Please design the push control that frees the handle of a server drive tray. Set the datum at the control's centre: x to the right, y rearward from the tray face, z up, in mm.

The housing gives a recess reaching 8.5 to the left, open on the right, and 19.2 high. Two bores lie at x = 0, z = ±6, from y = 4.3 to 14.2; with 0.6° of draft a side they narrow from 2.69 to 2.48. The recess floor is at y = 7 to 8.5, with side slots 4.4 wide at x = -5 through which something can hook behind it. A middle slot through the floor, from x = -1.1 to 4.3 and 2.4 high about z = 0, gives access to the latch.

A 4 diameter coil on axis x = -5 pushes forward from y = 7. It is 5.9 long at rest and gives about 1 to 3 N.

The latch behind has a 37° ramp starting at x = -0.8, y = 9. It must move left by at least 1.7 when a finger presses, with 12 N at most anywhere on the face. Plastics are V-0. Volume is 200,000 a year.

A finger seldom presses dead centre, so guidance comes first. Two pins, z = ±6, run deep into the housing's bores. They are 2.5 at the plate and have the bores' draft, so the play is 0.25 all along. The plate that carries them meets the bore ends after 2.8 of travel, which sets the stroke.

A central wedge at 37° turns that stroke into 2.8 x tan 37° = 2.1 of latch movement, above the 1.7 needed. Its tip is rounded.

Everything is one PC-ABS V0 moulding: the face is 16.2 x 18.6 and 1.5 thick, with a ring groove marking where to press. Two legs, 3.8 wide, flex inward on assembly. Their 0.7 barbs then catch behind the recess floor and hold the button against its spring. A shallow round seat locates the coil.

A skirt covers the side where the recess is open. The force at the face's edge depends on friction and is to be tested.

The model, in FreeCAD:

```python
"""Button. Here x = 0 is the tray's middle, 32.5 to the right of the brief's datum; y and z are as in the brief."""

from math import radians, tan

import FreeCAD as App
import Part
from FreeCAD import Vector

HALF = 13.3
BOX_FRONT = 8.5
BOX_REAR = 18.2
PROUD = 1
MID = HALF + PROUD
WELL_Y = 7
BUTTON_X, BUTTON_HALF, BUTTON_T, RING = (-40.6, -24.4), 9.3, 1.5, (6.2, 4.2)
BUTTON_MID = sum(BUTTON_X) / 2
STROKE, LEG_X, LEG_W, BARB = 2.8, BUTTON_MID - 5, 3.8, 0.7
GUIDE_D = 2.5
GUIDE_Z = 6
GUIDE_Y = (BUTTON_T + STROKE, 14.2)
WEDGE_ANGLE, WEDGE_X, WEDGE_Y = 37, (BUTTON_MID - 0.8, BUTTON_MID + 4), (9, 11.4)
COIL_D = 4
COIL_FITTED = 5.9
COIL_SEAT = COIL_D + 0.4
Y_AXIS = Vector(0, 1, 0)


def block(xs, zs, y0, y1, draft=0.6):
    """A block of this size at y0 that tapers toward y1."""
    inset = abs(y1 - y0) * tan(radians(draft))
    (ya, a), (yb, b) = sorted([(y0, 0), (y1, inset)])
    return Part.makeWedge(
        xs[0] + a, ya, zs[0] + a, zs[0] + b, xs[0] + b,
        xs[1] - a, yb, zs[1] - a, zs[1] - b, xs[1] - b,
    )


def around(middle, size):
    return middle - size / 2, middle + size / 2


def guides(d):
    """Two rods from the button's back to the end of their sleeves; pins and bores have the same draft, so the play is even."""
    length = GUIDE_Y[1] - BUTTON_T
    end_radius = d / 2 - length * tan(radians(0.6))
    return [
        Part.makeCone(d / 2, end_radius, length, Vector(BUTTON_MID, BUTTON_T, z), Y_AXIS)
        for z in (GUIDE_Z, -GUIDE_Z)
    ]


def ramp(y):
    """The point at depth y where the button's wedge lies on the latch."""
    return WEDGE_X[0] + (y - WEDGE_Y[0]) * tan(radians(WEDGE_ANGLE)), y


button = block(BUTTON_X, (-BUTTON_HALF, BUTTON_HALF), BUTTON_T, 0)
front = min(button.Faces, key=lambda face: face.CenterOfMass.y)
button = button.makeChamfer(0.4, front.Edges)
centre = Vector(BUTTON_MID, 0, 0)
ring = Part.makeCylinder(RING[0] / 2, 0.3, centre, Y_AXIS).cut(
    Part.makeCylinder(RING[1] / 2, 0.3, centre, Y_AXIS)
)
button = button.cut(ring)

# Two guide pins, the spring's seat, a skirt on the open side, two barbed legs and the wedge
button = button.fuse(guides(GUIDE_D))
pin_ends = [edge for edge in button.Edges if edge.BoundBox.YMin > GUIDE_Y[1] - 0.01]
button = button.makeChamfer(0.4, pin_ends)
seat = Part.makeCylinder(COIL_SEAT / 2, BUTTON_T, Vector(LEG_X, WELL_Y - COIL_FITTED, 0), Y_AXIS)
button = button.cut(seat)
skirt = block((BUTTON_X[1] - 1.1, BUTTON_X[1]), (-BUTTON_HALF, BUTTON_HALF), BUTTON_T, WELL_Y - STROKE - 0.5)

back, tip = BUTTON_HALF + 0.1, BOX_FRONT + 2
leg_points = [
    (BUTTON_T, BUTTON_HALF),
    (BOX_FRONT, back),
    (BOX_FRONT, back + BARB),
    (BOX_FRONT + 0.4, back + BARB),
    (tip, back - 0.2),
    (tip, back - 1),
    (BUTTON_T, back - 1.2),
]
leg_profile = Part.makePolygon([Vector(LEG_X - LEG_W, y, z) for y, z in leg_points + leg_points[:1]])
leg = Part.Face(leg_profile).extrude(Vector(2 * LEG_W, 0, 0))
leg = leg.common(block(around(LEG_X, LEG_W), (-MID, MID), BUTTON_T, tip, 3))
other_leg = leg.mirror(Vector(0, 0, 0), Vector(0, 0, 1))

wedge_points = [
    (WEDGE_X[0] - 0.1, BUTTON_T),
    (WEDGE_X[1], BUTTON_T),
    (WEDGE_X[1] - 0.1, WEDGE_Y[1]),
    ramp(WEDGE_Y[1]),
    ramp(WEDGE_Y[0]),
]
wedge_profile = Part.makePolygon([Vector(x, y, -1) for x, y in wedge_points + wedge_points[:1]])
wedge = Part.Face(wedge_profile).extrude(Vector(0, 0, 2))
wedge_tip = [
    edge
    for edge in wedge.Edges
    if edge.BoundBox.YMin > WEDGE_Y[1] - 0.01 and edge.BoundBox.ZLength > 1
]
wedge = wedge.makeFillet(0.5, wedge_tip)
wedge = wedge.common(block(BUTTON_X, (-0.7, 0.7), BUTTON_T, BOX_REAR))

result = button.multiFuse([skirt, leg, other_leg, wedge]).removeSplitter()
Part.show(result)
```
